Design the deck that joins a delivery robot's base to its tall front column. x runs back from the drive axle, y sideways from the middle; heights are from the floor.

- Rests at height 224 on four posts with M6 screws: x -8, y ±100; x 125, y ±93.
- Column feet: M5 screws from above at x -82, -50 and -18, y ±161.
- Laser scanner hung below: four M4 screws, 44 x 44 mm, about x -149, y 0, and its lead.
- Body covers: upright seats at x -188 and 173, y ±48, height 248; level seats at x ±9, y ±189.5, and at x 70, y ±163.
- Deck cover hung below: 3.5 mm screws from above at x -25, y ±124; x 98, y ±134; x 152, y ±76. The stub of its sprue needs a 10 mm hole at x -62, y 0.
- On top: computer, four M4 screws, 100 x 104 mm, about x 88, y 0; fan, four M3 screws, 32 x 32 mm, about x 62, y 79, over a 34 mm hole; M4 standoffs of the load well at x -37, y ±50 and x 101, y ±97.
- Hatch frames: M4 at x ±30, y ±181, height 262.
- Cables rise through a 44 mm hole at x -14, y 0. Plugs beneath, from x 82 to 168, must be reached from above.
- Load: column of 130 N, 126 mm ahead of the front posts, and 30 N forward at 1,100 mm. The column's two trays carry up to 100 N each, 36 mm behind those posts. The tub in the load well carries up to 100 N, about x 35.
- No welding; 4,000 a year.

Seats at several heights and no welding point to one folded plate: S235, 4.76 mm thick, laser cut, bent and zinc plated. M5 gets nearly six turns of thread in it, so the column needs no nuts under the deck.

The load bends the deck by 130 x 0.126 + 30 x 0.87 = 42 N m at the front posts. About 290 mm of width is left there beside the cable hole. The section modulus is 290 x 4.76²/6 = 1,095 mm³, so the stress is about 38 MPa. Full trays pull back by 200 x 0.036 = 7 N m, so empty ones are the worse case. A full tub puts 100 x 66/138 = 48 N on the well's front standoffs, 29 mm ahead of the front posts. That adds 1.4 N m and makes the stress about 40 MPa.

Two wide flanges, front and rear, turn up for the covers. The scanner's two front holes end 5 mm from the start of the front bend, less than the usual two thicknesses, 9.5 mm, so the bend may draw them oval if they are cut before it. The laser leaves these two out: they are drilled after the bend and before plating, in a jig pinned in the scanner's rear holes, and from below, clear of the flange. Four narrow ones, 18 mm wide, take the hatch frames, two on each side with the middle left open between them. A 32 mm band runs out to y ±196.5 as ears for the level seats at x ±9. A stepped window from x 52 to 142 opens the way to the plugs; it is 104 mm wide, and 84 mm at its rear end. The rearmost plugs lie 26 mm behind it on a board 70 mm below the deck, so the hand reaches them at a slant.

The part in FreeCAD (millimetres):

```python
"""Upper deck."""

import math
import FreeCAD as App
import Part
from FreeCAD import Vector

GATE_POCKET = 10
CLEAR_D = 3.9
HATCH_Z = 262
HATCH_BACK = 181
HATCH_PITCH = 60
T = 4.76
BEND_R = 5
UPPER_Z = 224
UPPER_TOP = UPPER_Z + T
UPPER_POSTS = [(x, s * y) for x, y in ((-8, 100), (125, 93)) for s in (-1, 1)]
COVER_SCREWS = [(x, s * y) for x, y in ((-25, 124), (98, 134), (152, 76)) for s in (-1, 1)]
SKIN_SCREW_Y, SKIN_SCREW_Z, FRONT_FLANGE, REAR_FLANGE, SKIN_FOOT = 48, 248, -188, 173, (70, 163)
SEAM_FOOT = (9, 189.5)
WELL_SCREWS = [(x, s * y) for x, y in ((-37, 50), (101, 97)) for s in (-1, 1)]
COVER_GATE = (-62, 0)  # the stub of the deck cover's sprue stands in a hole of the upper deck
TRUNK_AT, TRUNK_D, FAN_AT, FAN_PITCH = (-14, 0), 40, (62, 79), 32
SERVICE_X, SERVICE_WINDOW = 52, [(74, 104), (90, 84)]  # in the upper deck, over the power board's plugs and fuses; the computer shuts it, on a gasket
COMPUTER_AT = (88, 0)
COMPUTER_PITCH = (100, 104)
LIDAR_X, LIDAR_PITCH, LIDAR_HOLE = -149, 44, 16  # the scanner's two front screw holes are not laser cut, but drilled from below after the bend
GUSSET_SCREWS = [(x, 161) for x in (-82, -50, -18)]


def bores(points, d, first, last):
    """Upright holes."""
    return [Part.makeCylinder(d / 2, last - first, Vector(x, y, first)) for x, y in points]


def grid(middle, pitch):
    return [(middle[0] + i * pitch[0] / 2, middle[1] + j * pitch[1] / 2) for i in (-1, 1) for j in (-1, 1)]


def mirrored(points):
    """Half an outline, completed across the robot."""
    return [*points, *((x, -y) for x, y in points[::-1])]


def round_corners(plate, r):
    """Fillet the upright edges of a plate."""
    return plate.makeFillet(r, [e for e in plate.Edges if abs(e.Vertexes[0].Z - e.Vertexes[-1].Z) > T / 2])


def rounded_plate(x, y, length, width, r):
    return round_corners(Part.makeBox(length, width, T, Vector(x, y, UPPER_Z)), r)


def flange(at, heading, length, reach):
    """A bend and its plain flange with rounded corners."""
    outer, c = BEND_R + T, math.sqrt(0.5)
    top = outer + reach

    def point(x, z):
        return Vector(x, -length / 2, z)

    section = Part.Wire([
        Part.Arc(point(0, 0), point(outer * c, outer - outer * c), point(outer, outer)).toShape(),
        Part.LineSegment(point(outer, outer), point(outer, top)).toShape(),
        Part.LineSegment(point(outer, top), point(BEND_R, top)).toShape(),
        Part.LineSegment(point(BEND_R, top), point(BEND_R, outer)).toShape(),
        Part.Arc(point(BEND_R, outer), point(BEND_R * c, outer - BEND_R * c), point(0, T)).toShape(),
        Part.LineSegment(point(0, T), point(0, 0)).toShape(),
    ])
    leaf = Part.Face(section).extrude(Vector(0, length, 0))
    corners = [e for e in leaf.Edges if abs(e.CenterOfMass.z - top) < 0.001 and abs(e.Length - T) < 0.001]
    leaf = leaf.makeFillet(3, corners)
    place = App.Placement(Vector(*at), App.Rotation(Vector(0, 0, 1), heading))
    return leaf.transformed(place.toMatrix())


def seam_screws(way):
    return [(way * SEAM_FOOT[0], s * SEAM_FOOT[1]) for s in (-1, 1)]


fold = BEND_R + T
front, rear, flank = FRONT_FLANGE + fold, REAR_FLANGE - fold, HATCH_BACK - fold

notch = SKIN_FOOT[0] + 7  # for the rear skin's feet
outline = mirrored([(front, -95), (-149, -146), (-98, -flank), (notch, -flank), (notch, 10 - SKIN_FOOT[1]), (128, -138), (rear, -84)])
plan = Part.Face(Part.makePolygon([Vector(x, y, UPPER_Z) for x, y in outline + outline[:1]]))
deck = round_corners(plan.extrude(Vector(0, 0, T)), 4)
ear_x, ear_y = SEAM_FOOT[0] + 7, SEAM_FOOT[1] + 7
deck = deck.fuse(rounded_plate(-ear_x, -ear_y, 2 * ear_x, 2 * ear_y, 4)).removeSplitter()  # ears for the skins' shelves
for length, width in SERVICE_WINDOW:
    deck = deck.cut(rounded_plate(SERVICE_X, -width / 2, length, width, 8))

flanges, holes = [], []
for way, x in ((-1, front), (1, rear)):  # the skins are screwed to these
    flanges.append(flange((x, 0, UPPER_Z), 0 if way > 0 else 180, 2 * SKIN_SCREW_Y + 22, SKIN_SCREW_Z + 8 - UPPER_TOP - BEND_R))
    holes += [Part.makeCylinder(CLEAR_D / 2, T, Vector(x + way * BEND_R, s * SKIN_SCREW_Y, SKIN_SCREW_Z), Vector(way, 0, 0)) for s in (-1, 1)]
for u, s in grid((0, 0), (2, 2)):  # and the hatch frames to these, each side of their ports
    flanges.append(flange((u * (HATCH_PITCH / 2 + 3), s * flank, UPPER_Z), s * 90, 18, HATCH_Z + 8 - UPPER_TOP - BEND_R))
    holes.append(Part.makeCylinder(4 / 2, T, Vector(u * HATCH_PITCH / 2, s * HATCH_BACK, HATCH_Z), Vector(0, -s, 0)))
for points, d in ((UPPER_POSTS, 6.6), (COVER_SCREWS, CLEAR_D), (mirrored(GUSSET_SCREWS), 5), (grid((LIDAR_X, 0), (LIDAR_PITCH,) * 2), 4.5),
                  (WELL_SCREWS + mirrored([SKIN_FOOT]) + seam_screws(-1) + seam_screws(1) + grid(COMPUTER_AT, COMPUTER_PITCH), 4),
                  ([(LIDAR_X, 0)], LIDAR_HOLE), ([TRUNK_AT], TRUNK_D + 4), ([COVER_GATE], GATE_POCKET), ([FAN_AT], 34), (grid(FAN_AT, (FAN_PITCH,) * 2), 3)):
    holes += bores(points, d, UPPER_Z, UPPER_TOP)

result = deck.fuse(flanges).removeSplitter().cut(holes).removeSplitter()
Part.show(result)
```
